- Seals and supports the lead where it leaves a waterproof servo, and takes tugs and bending by the user.
- Datum: the lead's axis at the outside of the end wall.
- Lead: three round cores, 1.3 mm each, side by side at 1.3 mm pitch.
- Wall: 2.2 mm thick, with a notch 5.2 mm wide. The notch's floor is 1.4 mm below the axis, and it is open at the top, where the case's seam lies 1.2 mm above the axis.
- An O-ring of 0.7 mm cord crosses the open notch along the seam. It lies between 0.45 and 1.4 mm in from the outside and needs an unbroken surface to press on.
- Behind the ring the wall carries a lip, 0.8 mm thick and 1.2 mm above the seam, which the notch interrupts.
- Fresh water to 1 m depth, some grease inside.
- 60,000 a year.

The hard spot is where the lead's seal meets the seam's seal. I let the rubber fill the notch completely and stand 0.1 mm above the seam, so the O-ring runs across it as across the plastic. Behind the ring the neck rises and continues the lip.

The neck is 5.5 mm wide in the 5.2 mm notch, 0.15 mm of squeeze a side. Flanges of 6.4 x 4.4 mm, 1.4 thick outside and 0.9 inside, hold it against a tug on the lead.

Each core has its own 1.2 mm hole, tight on 1.3 mm, joined by a 0.4 mm slot for the web. One wide slot would leave gaps between round cores. Outside, a nose tapers over 4.4 mm to 4.8 x 2.5 mm, which spreads the bend.

It is pressed in nitrile, which stands water and grease. A blade drawn out toward the nose forms the passage.

The model, in CadQuery:

```python
"""Grommet. Its origin is where the lead passes the outside of the end wall."""

import cadquery as cq

LOWER_SEAM = 6
WALL = 1.3
PLAY = 0.1
LIP_INSET = WALL + PLAY
LIP_T = 0.8
LIP_H = 1.2
LEAD_IN, EDGE = 0.2, 0.1
LEAD_Z, CORE_D = 4.8, 1.3
CORE_HOLE, CORE_WEB = 1.2, 0.4  # the grommet grips each core and the web between them
FLANGE_W, FLANGE_H, FLANGE_T = 6.4, 4.4, 1.4
NOSE_ROOT, NOSE_TIP, NOSE_L, GROMMET_R = (5.8, 3.8), (4.8, 2.5), 4.4, 0.4
NOTCH_W, NOTCH_Z, GROMMET_SQUEEZE, INNER_FLANGE_T = 5.2, 3.4, 0.15, 0.9


def lead_passage():
    """The section of the flat lead's way through the grommet."""
    return (
        cq.Sketch()
        .push([(-CORE_D, 0), (0, 0), (CORE_D, 0)])
        .circle(CORE_HOLE / 2)
        .reset()
        .rect(2 * CORE_D, CORE_WEB)
        .clean()
    )


def rounded_rect(width, height, radius):
    """A centred rectangle with rounded corners."""
    return cq.Sketch().rect(width, height).vertices().fillet(radius).reset()


wall, neck_w = LIP_INSET + LIP_T, NOTCH_W + 2 * GROMMET_SQUEEZE
neck_foot = NOTCH_Z - GROMMET_SQUEEZE - LEAD_Z
flange = rounded_rect(FLANGE_W, FLANGE_H, GROMMET_R)
grommet = (
    cq.Workplane("YZ")
    .placeSketch(flange)
    .extrude(FLANGE_T)
    .faces(">X")
    .edges()
    .fillet(LEAD_IN)
)
nose = (
    cq.Workplane("YZ", origin=(FLANGE_T, 0, 0))
    .placeSketch(
        rounded_rect(*NOSE_ROOT, GROMMET_R),
        rounded_rect(*NOSE_TIP, GROMMET_R).moved(cq.Location(cq.Vector(0, 0, NOSE_L))),
    )
    .loft(ruled=True)
)
grommet = grommet.union(nose)
# the neck fills the notch up to the seam, and behind the ring it continues the lip
for start, end, top in ((0, LIP_INSET, LOWER_SEAM + EDGE), (LIP_INSET, wall, LOWER_SEAM + LIP_H)):
    neck_h = top - LEAD_Z - neck_foot
    neck = (
        cq.Workplane("YZ", origin=(-start, 0, neck_foot + neck_h / 2))
        .placeSketch(rounded_rect(neck_w, neck_h, LEAD_IN))
        .extrude(start - end)
    )
    grommet = grommet.union(neck)
inner_flange = cq.Workplane("YZ", origin=(-wall, 0, 0)).placeSketch(flange).extrude(-INNER_FLANGE_T)
passage = cq.Workplane("YZ").placeSketch(lead_passage()).extrude(FLANGE_T + NOSE_L, both=True)

result = grommet.union(inner_flange).cut(passage)
```
